Eight of these stiffen the four long walls of a vacuum drying chamber from outside, two on each wall, 60 mm either side of its middle; at 400 chambers, that is 3,200 a year. Each runs along the flat wall for 269.5 mm, from the wall's rear edge to the back of an upright frame round the chamber's mouth, and takes the atmosphere's load from a strip about 105 mm wide, 10.6 N per mm of length, at up to 200 °C. An aluminium heater plate is folded over it and leaves a space 33 mm high, still 9 mm wide at a height of 30 mm, and a weld bead of up to 5 mm fills the corner between wall and frame.

Supported at the back wall and at the frame, the rib is a beam with 10.6 × 269.5² / 8 = 96 N m in its middle. A flat bar on edge, 30 mm high and 6 mm thick, sees 96,000 / (6 × 30² / 6) = 107 MPa on its own; the wall that it is welded to shares the load and lowers that.

Height counts squared and thickness only once, so I use nearly all the height under the heater plate's fold: 30 of 33 mm. At 6 mm thick it keeps 1.5 mm on each side where the fold is narrow, and the plate can lie flat on the wall.

The material is 304, because the rib stays outside the chamber and meets no vapour. It is laser-cut from sheet, to length and shape in one cut, and stitch-welded to the wall.

One corner is cut off by 6 x 6 mm. It steps over the weld between wall and frame, so that the rib touches both.

CAD program (CadQuery, mm):

```python
"""Wall rib."""

import cadquery as cq

SKIN = 1
SHEET = 1.5
FRONT = 386
WALL_FACE = FRONT - SKIN  # of the front panel
WALL_X = WALL_FACE - SHEET  # its back
CHAMBER_D = 307
RIM_X = 395
BACK_X = RIM_X - CHAMBER_D
RIB_T = 6
RIB_H = 30
STAY_L = 20
HOOP_X = WALL_X - STAY_L - RIB_T
RIB_L = HOOP_X - BACK_X


rib = (
    cq.Workplane("XY")
    .box(RIB_L, RIB_H, RIB_T, centered=False)
    .edges("|Z and >X and <Y")
    .chamfer(RIB_T)  # clears the hoop's weld
)

result = rib
```
